The top of the battery pack needs a label for its ratings and warnings. It also has to cover two catch openings, so that nobody pries at them.

Datum is the roof's front corner at the latch end; x along, y rearward, in mm. The roof is 20.8 deep and its full depth ends at x 103.7. The latch takes the roof away up to x 2. Four notches cut the rear edge, centred at x 1.8, 36.5, 70 and 103.5; each starts at y 18, 4.2 wide, and widens to 6.8 at the edge. The openings are 6.6 x 2.6, centred at x 11.5 and 58.5, y 8.4. The roof will be recessed to suit the label's outline and thickness.

Thumbs press and rub here whenever a pack is fitted. The roof is PC-ABS, in air at 35 °C. 300,000 a year.

Rubbing thumbs and two openings to bridge rule out paper. I use adhesive polyester, 0.15 mm thick, die-cut. It stays flat over a 2.6 mm wide opening and needs only a shallow recess in the roof.

The outline is 95.7 x 19.2 mm overall, from x 2.8 to 98.5. It keeps a 0.8 mm rim of roof at the front, the rear and the latch end, so fingers do not catch the label's edge. The cutouts at the first three rear notches follow them at the same distance, and the label ends short of the fourth. Both catch openings lie well inside, with at least 6 mm of adhesive in front of them.

The front corner at the far end is cut off by 1.5 mm. All corners are rounded by 0.5 mm, which makes them harder to lift and suits a steel-rule die.

CAD program (CadQuery, mm):

```python
"""Rating label."""

import cadquery as cq

DEPTH = 20.8
NOTCH_X = (1.8, 36.5, 70, 103.5, 138.2)
NOTCH_Y = 18
NOTCH_W = 4.2
NOTCH_SLANT = 1.3
CUT_R = 0.5  # corners of die-cut pieces
LABEL_X = (2.8, 98.5)
LABEL_Y = (0.8, 20)
LABEL_T = 0.15
LABEL_RIM = 0.8
LABEL_CORNER = 1.5

half, deep = NOTCH_W / 2, DEPTH - NOTCH_Y
notch = (
    cq.Workplane("XY")
    .polyline([(-half, 0), (half, 0), (half + NOTCH_SLANT, deep), (-half - NOTCH_SLANT, deep)])
    .close()
    .offset2D(LABEL_RIM, "intersection")
    .extrude(LABEL_T)
)

label = (
    cq.Workplane("XY", origin=(LABEL_X[0], LABEL_Y[0], 0))
    .rect(LABEL_X[1] - LABEL_X[0], LABEL_Y[1] - LABEL_Y[0], centered=False)
    .extrude(LABEL_T)
    .edges("|Z and >X and <Y")
    .chamfer(LABEL_CORNER)
)
for x in NOTCH_X:
    label = label.cut(notch.translate((x, NOTCH_Y, 0)))
label = label.edges("|Z").fillet(CUT_R)

result = label
```
